The encoder at the back of a servo motor has to be kept dry, and its cable socket needs a seat. Datum: motor mounting face, z rearward, y up from the shaft axis.

The cover stands on a gasket whose rear face is at z 170.8, and is centred on a ring 77.6 mm across that reaches z 173. Four M4 screws hold it at (±38, ±30). Inside, the encoder is 48 mm across and reaches z 196. Its tether reaches 34.5 mm from the axis. Behind it, a 4 mm lead lies in a loop of 24 mm radius at about z 210.

The socket points up from a flat at y 54.5, z 197.5. It has a 39 mm square flange, M3 screws on a 31 mm square reaching in 3.7 mm, and a 24 mm body. The lead must reach it from inside.

Nothing may pass z 240. The motor is hosed down and gets knocked. 20,000 a year.

A round can with a duct up to the socket is one shape for a die, so I cast it in A380, which also takes the socket's threads.

The can is 84 mm across with a 3 mm wall, which leaves a 78 mm bore over the centring ring. It ends at z 219, with its inner floor at z 216, behind the lead's loop. The bores taper by 1.5 degrees so that the core draws out.

The duct is 42.2 mm wide and open to the can, so the lead runs up without a separate tube. Its roof is 6.5 mm thick. The M3 holes are drilled only 5.3 mm into it, so water along a screw stays outside. A slide in the die forms the 26.5 mm socket hole from above.

The foot is 4 mm thick and widens to four ears for the M4 screws. Low fins run along the can to z 207.

The part in build123d (millimetres):

```python
"""Encoder cover."""

import math
from build123d import *

M4_CLEAR = 4.5
HOUSING_W = 109
SHIELD_END = 170
MOTOR_END, CAN_D, CAN_WALL, CAN_FOOT, CAN_FOOT_W = 219, 84, 3, 4, 90
CORNERS = ((1, 1), (-1, 1), (-1, -1), (1, -1))
CAN_EARS = [(sx * 38, sy * 30) for sx, sy in CORNERS]
CAN_FIN_TIP, CAN_FIN_END, CAN_FIN_X, CAN_FIN_Y = 43.5, 207, 30, (9.5, 15, 20.5)
DRAFT_OUT, DRAFT_IN = 1.5, 3  # die castings
GASKET_GAP = 0.8
PEDESTAL_W = 41
SIGNAL_Z = 197.5
SOCKET_PITCH = 31
SOCKET_HOLE = 26
DUCT_ROOF = 6.5
DUCT_HOLE = (2.5, 5.3, 3, 4.5)
TOP = HOUSING_W / 2
CAN_Z = SHIELD_END + GASKET_GAP
HIGH = (Align.CENTER, Align.CENTER, Align.MAX)


def lean(depth, angle):
    return depth * math.tan(math.radians(angle))


def outline(points, plane=Plane.XY, radius=0):
    """A closed polygon on a plane, with its corners rounded if a radius is given."""
    with BuildSketch(plane) as sketch:
        Polygon(*points, align=None)
        if radius:
            fillet(sketch.vertices(), radius)
    return sketch.sketch


def section(points):
    """Half a section of a round piece, as (radius, z)."""
    return outline(points, Plane.XZ)


def pad(plane, at, width, height, radius=0):
    """A rectangle about a point of a plane."""
    x, y, w, h = *at, width / 2, height / 2
    return outline([(x - w, y - h), (x + w, y - h), (x + w, y + h), (x - w, y + h)], plane, radius)


def discs(plane, places, d):
    with BuildSketch(plane) as sketch:
        with Locations(*places):
            Circle(d / 2)
    return sketch.sketch


def drilled(places, d, depth, tap, tap_depth):
    """Drills and taps blind holes along -Z of each place; a thread stands at its major diameter."""
    with BuildPart(mode=Mode.PRIVATE) as hole:
        revolve(section([(0, 0), (tap / 2, 0), (tap / 2, -tap_depth), (d / 2, -tap_depth), (d / 2, -depth), (0, -depth - lean(d / 2, 20))]), Axis.Z)
    with Locations(*places):
        add(hole.part, mode=Mode.SUBTRACT)


def through(places, d, depth):
    """Cuts plain holes along -Z of each place."""
    with Locations(*places):
        Cylinder(d / 2, depth, align=HIGH, mode=Mode.SUBTRACT)


def pads(plane, places, width, height):
    with BuildSketch(plane) as sketch:
        with Locations(*places):
            Rectangle(width, height)
    return sketch.sketch


SOCKET_SCREWS = [(sx * SOCKET_PITCH / 2, sy * SOCKET_PITCH / 2) for sx, sy in CORNERS]
UPWARD = Rot(-90, 0, 0)


def on_top(z, y=TOP):
    return Pos(0, y, z) * UPWARD


def can_foot(plane):
    """The shapes of the encoder cover's foot: a ring with two flats, four ears and the mouth of the socket's duct."""
    return [discs(plane, [(0, 0)], CAN_D + 5), pad(plane, (0, 0), CAN_FOOT_W, 2 * CAN_FIN_Y[-1] + 4, 1), discs(plane, CAN_EARS, 11), pad(plane, (0, TOP / 2), PEDESTAL_W + 5, TOP)]


DUCT_W, DUCT_END = PEDESTAL_W + 1.2, SIGNAL_Z + PEDESTAL_W / 2


def can_shell(hollow=True):
    """The encoder cover without its holes."""
    foot, length = Plane.XY.offset(CAN_Z), MOTOR_END - CAN_Z
    with BuildPart() as part:
        extrude(discs(foot, [(0, 0)], CAN_D), length, taper=1)
        fillet(part.edges().sort_by(Axis.Z)[-1], 3)
        extrude(pad(foot, (0, TOP / 2 + 10), DUCT_W, TOP + 1, 1.5), DUCT_END - CAN_Z, taper=1)
        with Locations((0, TOP, CAN_Z)):
            Box(2 * PEDESTAL_W, 20, length, align=(Align.CENTER, Align.MIN, Align.MIN), mode=Mode.SUBTRACT)
        for shape in can_foot(foot):
            extrude(shape, CAN_FOOT, taper=DRAFT_OUT)
        extrude(pads(foot, [(sx * CAN_FIN_X, sy * (CAN_FIN_TIP - 9)) for sx, sy in CORNERS], 3, 19), CAN_FIN_END - CAN_Z, taper=1)
        extrude(pads(foot, [(sx * (CAN_FIN_X - 3), sy * CAN_FIN_X) for sx, sy in CORNERS], 7, 6.6), CAN_FIN_END - CAN_Z, taper=1)
        extrude(pads(foot, [(sx * (CAN_FIN_TIP - 5), sy * y) for sx, sy in CORNERS for y in CAN_FIN_Y], 11, 3), CAN_FIN_END - CAN_Z, taper=1)
        if hollow:
            # Room for the encoder, and the duct up to the socket
            extrude(discs(foot, [(0, 0)], CAN_D - 2 * CAN_WALL), length - CAN_WALL, taper=1.5, mode=Mode.SUBTRACT)
            extrude(pad(foot, (0, TOP - DUCT_ROOF - 14), PEDESTAL_W - 2 * CAN_WALL + 1, 28, 2), DUCT_END - CAN_WALL + 0.5 - CAN_Z, taper=1.5, mode=Mode.SUBTRACT)
    return part.part


def socket_core():
    with BuildPart() as part:
        extrude(discs(Plane(on_top(SIGNAL_Z)), [(0, 0)], SOCKET_HOLE + 0.5), -DUCT_ROOF - 2, taper=DRAFT_IN)
    return part.part


with BuildPart() as part:
    add(can_shell())
    through([Pos(*p, CAN_Z + CAN_FOOT) for p in CAN_EARS], M4_CLEAR, CAN_FOOT)
    add(socket_core(), mode=Mode.SUBTRACT)
    drilled([on_top(SIGNAL_Z) * Pos(*p) for p in SOCKET_SCREWS], *DUCT_HOLE)

result = part.part
```
